We need an end piece for the cross rails of a wheeled machine stand, 1,600 a year. The rail is a steel tube, 20 mm wide and 50 mm deep with a 1.5 mm wall, and the piece is fixed permanently to its end. At the other side it slides into a U-shaped sheet bracket, 25.5 mm wide inside and 58 mm high, from 25 mm above the rail's centreline to 33 mm below. The bracket's bends have an inside radius of 2 mm. Its legs reach 30.1 mm from the inside of its back, and the tube must stay clear of them. Two M6 bolts clamp the legs: 13.1 mm from the back at centreline height, and 21.1 mm from it and 12 mm higher. A shove on the stand puts about 40 N m on the joint, in the upright plane.

Bolts clamped across a tube with a 1.5 mm wall would crush it, so the piece is a solid block of S235. It is sawn from 40 x 25 mm bright-drawn bar, milled round at the upright corners, cross-drilled and welded to the rail; at this size a hollow part would save little and need more work.

The 25 mm width leaves 0.25 mm a side in the bracket, which the bolts close. Hot-rolled bar can be up to 1 mm oversize and might not go in. The block also stands 2.5 mm proud of the tube on each side, a ledge for the weld. The block is 54 mm high: flush with the tube on top and 4 mm lower underneath, again for the weld, and still inside the bracket.

Its 40 mm length keeps the tube 9.9 mm clear of the bracket's legs. The end face bears flat on the bracket's back, so part of the moment goes through contact and not through the bolts. The upright corners, sharp on drawn bar, are rounded to 2.5 mm to clear the bracket's bends, and both holes are 6.6 mm.

The model, in CadQuery:

```python
"""Rail shoe. Solid, so that the bolts can clamp it; it bears on the bracket's back.

x = 0 is the outside of that back, 1.9 mm beyond the face the shoe bears on; z = 0 is the rail's centreline.
"""

import cadquery as cq

CLEAR = {4: 4.5, 6: 6.6, 8: 9}  # clearance holes
CLIP_SHEET = 1.9
RAIL_H = 50
SHOE_L = 40
SHOE_H = 54
SHOE_W = 25
SHOE_R = 2.5
RAIL_BOLTS = [(15, 0), (23, 12)]  # from the outside of the bracket's back, and above the rail's centreline

shoe = (
    cq.Workplane("XY", origin=(-CLIP_SHEET - SHOE_L / 2, 0, RAIL_H / 2))
    .rect(SHOE_L, SHOE_W)
    .extrude(-SHOE_H)
    .edges("|Z")
    .fillet(SHOE_R)
)

bolts = (
    cq.Workplane("XZ")
    .pushPoints([(-x, z) for x, z in RAIL_BOLTS])
    .circle(CLEAR[6] / 2)
    .extrude(SHOE_W, both=True)
)

result = shoe.cut(bolts)
```
